Three clothes drawers of different heights share one plan, and one bottom should fit them all. Heights are in mm from the face that the drawer slides on.

- The drawer's sides have inner faces 1,070 apart; the front and back have inner faces 412 apart.
- Sides and front may be grooved 5 deep.
- The back is 16 thick and its lower edge is at height 16. The bottom goes in from behind, beneath it, once the frame is glued.
- Stop blocks 6 high pass underneath as the drawer moves. They lie 370 to 430 either side of the middle.
- Load: 150 N of clothes.
- It must be replaceable with hand tools, and must not burst the drawer in damp weather.
- Quantity: 180 a year.

Plywood suits a panel this wide: it hardly moves with damp, and a solid board would need room to do so. The 6 mm sheet lies between heights 10 and 16, so it clears the stop blocks by 4.

It spans 412 from front to back. With 150 N spread over it and a stiffness of 5 GPa, the sag is about 5 × 150 × 412³ / (384 × 5,000 × 19,400) = 1.4 mm, which leaves the blocks free.

The sheet is sawn to 1,079 × 432. That puts 4.5 into each groove, with 0.5 spare at the groove's floor, and ends it 0.5 inside the back's rear face. It isn't glued. Three countersunk holes, 300 apart along the rear edge, take screws up into the back. They keep the sheet from sliding out, and the heads of the outer two miss the path of the blocks by 67.

The part in OpenSCAD (millimetres):

```openscad
// Drawer bottom. Its upper face is at z = 0, which is height 16 in the drawer; y = 0 is the back's inner face, and +Y points to the rear.

$fn = 96;

PLAY = 1;
PLY = 6;                                                  // panels in grooves
MEDIUM_SCREW = [3, 16];
WIDTH = 1140;
BOARD = 22;
INSIDE = WIDTH - 2 * BOARD;
DRAWER_W = INSIDE - 2 * PLAY;
DRAWER_L = 412;
DRAWER_SIDE_T = 12;
DRAWER_BACK_T = 16;
BOTTOM_GROOVE = 5;
BOTTOM_SCREW_PITCH = 300;

BOTTOM_HOLES = [for (i = [-1, 0, 1]) [i * BOTTOM_SCREW_PITCH, 0]];

eps = 0.01;

// Plywood, a little short of the floors of its grooves.
module panel(length, width, thickness = PLY) {
    cube([length - PLAY, width - PLAY, thickness], center = true);
}

// Through hole with a 90 degree countersink, which opens at z = 0 and narrows upwards.
module csk_hole(d, csk_d, depth) {
    translate([0, 0, -eps]) {
        cylinder(h = depth + 2 * eps, d = d);
        cylinder(h = csk_d / 2 + eps, r1 = csk_d / 2 + eps, r2 = 0);
    }
}

length = BOTTOM_GROOVE + DRAWER_L + DRAWER_BACK_T;

module bottom() {
    difference() {
        translate([0, DRAWER_BACK_T - length / 2, -PLY / 2])
            panel(DRAWER_W - 2 * (DRAWER_SIDE_T - BOTTOM_GROOVE), length);
        translate([0, DRAWER_BACK_T / 2, -PLY])
            for (p = BOTTOM_HOLES)
                translate(p)
                    csk_hole(MEDIUM_SCREW[0] + 0.5, 2 * MEDIUM_SCREW[0], PLY);
    }
}

bottom();
```
